- Job: let warm air out of the top of an indoor cleaning robot, and keep out liquid that runs over its hood.
- Opening: a slot 230 × 12 mm with round ends, through the hood's flat top, which is 3 mm ABS. Datum: the slot's centre on the outer face.
- Room: the flat ends 27 mm ahead of the datum. An aerial's base starts 14 mm behind the slot's centre line.
- Air: about 25 W of heat from electronics, moved by a small fan inside. A rise of 10 K needs some 2 litres a second.
- Surroundings: 5 to 35 °C, disinfectant mist, wiping with wet cloths. No load beyond a cleaner's hand.
- Quantity: 200 a year.

Water lies on the hood, so the air must not leave straight up. I make a low cowl with a closed roof. Air rises through a 225 × 7 mm throat and leaves sideways through six windows on each long side, 33 × 3 mm each. Their lower edge is 3 mm above the hood, which forms the sill. Together they open 12 × 99 = 1,188 mm², so 2 litres a second pass at 1.7 m/s.

The roof overhangs the walls by 1.5 mm and the whole stands 8 mm high. The plug has 0.3 mm of play all round in the slot and ends flush with the hood's inner face. Above it a rim laps the hood by 1.5 mm, with 0.1 mm left for adhesive.

Roof, windows and plug in one piece would need side slides in a mould. At 200 a year I print it in PA12 powder, which needs neither tool nor supports.

The part in build123d (millimetres):

```python
"""Vent grille. A roofed cowl: the air leaves sideways, over a sill that keeps out what runs on the hood."""

from build123d import *

GLUE = 0.1  # bond line
COVER_T = 3
VENT_L = 230
VENT_W = 12
VENT_H = 8
INSERT_PLAY = 0.3  # all round the plug, in the hood's slot
CUT = Mode.SUBTRACT
CENTRE = ((0, 0),)


def rects(w, h, r=0, spots=CENTRE):
    with BuildSketch() as sketch:
        with Locations(*spots):
            RectangleRounded(w, h, r) if r else Rectangle(w, h)
    return sketch.sketch


def slots(length, w, spots=CENTRE, angle=0):
    with BuildSketch() as sketch:
        with Locations(*spots):
            SlotOverall(length, w, rotation=angle)
    return sketch.sketch


def prism(sketch, axis, start, end, mode=Mode.ADD):
    """Extrudes a sketch along x (drawn in y, z), y (drawn in x, z) or z."""
    plane = {"x": Plane.YZ.offset(start), "y": Plane.XZ.offset(-end), "z": Plane.XY.offset(start)}[axis]
    extrude(plane * sketch, amount=end - start, dir=plane.z_dir, mode=mode)


with BuildPart() as grille:
    prism(slots(VENT_L - 2 * INSERT_PLAY, VENT_W - 2 * INSERT_PLAY), "z", -COVER_T, GLUE)
    prism(slots(VENT_L + 3, VENT_W + 3), "z", GLUE, VENT_H)
    prism(slots(VENT_L + 6, VENT_W + 6), "z", VENT_H - 2, VENT_H)
    prism(slots(VENT_L - 5, VENT_W - 5), "z", -COVER_T, VENT_H - 2, CUT)
    prism(rects(33, 3, 0, [(37 * (k - 2.5), VENT_H - 3.5) for k in range(6)]), "y", -VENT_W, VENT_W, CUT)

result = grille.part
```
